This fitting joins a glass syringe barrel to its tube and is the only point where the syringe is gripped hard.

Datum: the clamp's back wall, x toward the outlet.

- Clamp seat: 11.2 ±0.01 mm across, from x = −4.5 to 0, squeezed at x = −1.5. The syringe must drop in by hand and be able to rock into line. Beyond the wall, a 6.5 mm throat runs to x = 1.5.
- Barrel: 8 mm outside, 5 mm bore, bonded with flexible epoxy.
- A PTFE liner with a 2.98 mm stem runs through and is flanged to 4.4 mm over the front, where it seals the fitting. The liquid touches only the liner.
- Fitting: 1/4-28 UNF, flat bottom.
- Load: 60 N forward, with the liquid at 1.6 MPa.
- 500 a year; splashes of buffer and dilute acid.

A long cylinder in the seat would hold the barrel at the seat's angle and bend the glass. So the grip is a land only 1 mm long, in line with the clamp's squeeze. Behind it the body is 10.6 mm, 0.3 mm clear all round; ahead of it the body tapers to 9.2 mm. The land is 11.18 ±0.01 mm: it drops in by hand, and the clamp has little play to take up before it would press the cap out of round.

Stainless steel 304, passivated, stands the splashes. Body, land, glass socket and liner bore are turned in one chucking, then the nose.

The socket is 8.1 mm across and 4.2 mm deep, with a 0.05 mm glue line. The body's front face takes the 60 N on the back wall. A 5 mm neck passes the throat, with 1 mm of wall round the 3 mm liner bore. The thread follows, then a plain tip over which the liner is flanged.

CAD program (CadQuery, mm):

```python
"""Outlet cap; x = 0 is its rear face, and the clamp's back wall is at x = 5.5."""

import cadquery as cq

LEAD_IN = 0.3
SHAFT_PLAY = 0.02                                        # off a shaft that slips into a reamed hole
CLAMP_T = 6
SEAT_D = 11.2
SEAT_DEPTH = 4.5
BARREL_SOCKET_D, OUTLET_SOCKET_DEPTH = 8.1, 4.2          # room for the glue line
END_FLOAT, END_CHAMFER = 0.3, 0.3                        # room round the body in its seat
END_D = SEAT_D - 2 * END_FLOAT
OUTLET_BODY_L, OUTLET_NOSE_CHAMFER = 5.5, 0.4
LAND_L, LAND_X = 1, OUTLET_BODY_L - SEAT_DEPTH + CLAMP_T / 2  # in line with the clamp's squeeze
LAND_D = SEAT_D - SHAFT_PLAY
LAND_CHAMFER = OUTLET_BODY_L - LAND_X - LAND_L / 2
OUTLET_NECK_D, OUTLET_NECK_L, OUTLET_THREAD_L, OUTLET_TIP_L = 5, 5, 5.7, 1
OUTLET_THREAD_D = 6.35
OUTLET_L = OUTLET_BODY_L + OUTLET_NECK_L + OUTLET_THREAD_L + OUTLET_TIP_L
LINER_STEM_D = 3


def half_section(*points, plane="XY"):
    """The half section of a round piece, from (place along the axis, diameter)."""
    return cq.Workplane(plane).polyline([(x, d / 2) for x, d in points]).close()


body, neck = OUTLET_BODY_L, OUTLET_BODY_L + OUTLET_NECK_L
run, land = (OUTLET_THREAD_D - OUTLET_NECK_D) / 2, LAND_X - LAND_L / 2
cap = half_section(
    (0, BARREL_SOCKET_D + 2 * LEAD_IN), (0, END_D - 2 * OUTLET_NOSE_CHAMFER), (OUTLET_NOSE_CHAMFER, END_D),
    (land - END_FLOAT, END_D), (land, LAND_D), (land + LAND_L, LAND_D), (body, LAND_D - 2 * LAND_CHAMFER), (body, OUTLET_NECK_D),
    (neck, OUTLET_NECK_D), (neck + run, OUTLET_THREAD_D), (neck + OUTLET_THREAD_L - run, OUTLET_THREAD_D), (neck + OUTLET_THREAD_L, OUTLET_NECK_D),
    (OUTLET_L - END_CHAMFER, OUTLET_NECK_D), (OUTLET_L, OUTLET_NECK_D - 2 * END_CHAMFER), (OUTLET_L, LINER_STEM_D),
    (OUTLET_SOCKET_DEPTH + LEAD_IN, LINER_STEM_D), (OUTLET_SOCKET_DEPTH, LINER_STEM_D + 2 * LEAD_IN),
    (OUTLET_SOCKET_DEPTH, BARREL_SOCKET_D), (LEAD_IN, BARREL_SOCKET_D),
).revolve(360, (0, 0, 0), (1, 0, 0))

result = cap
```
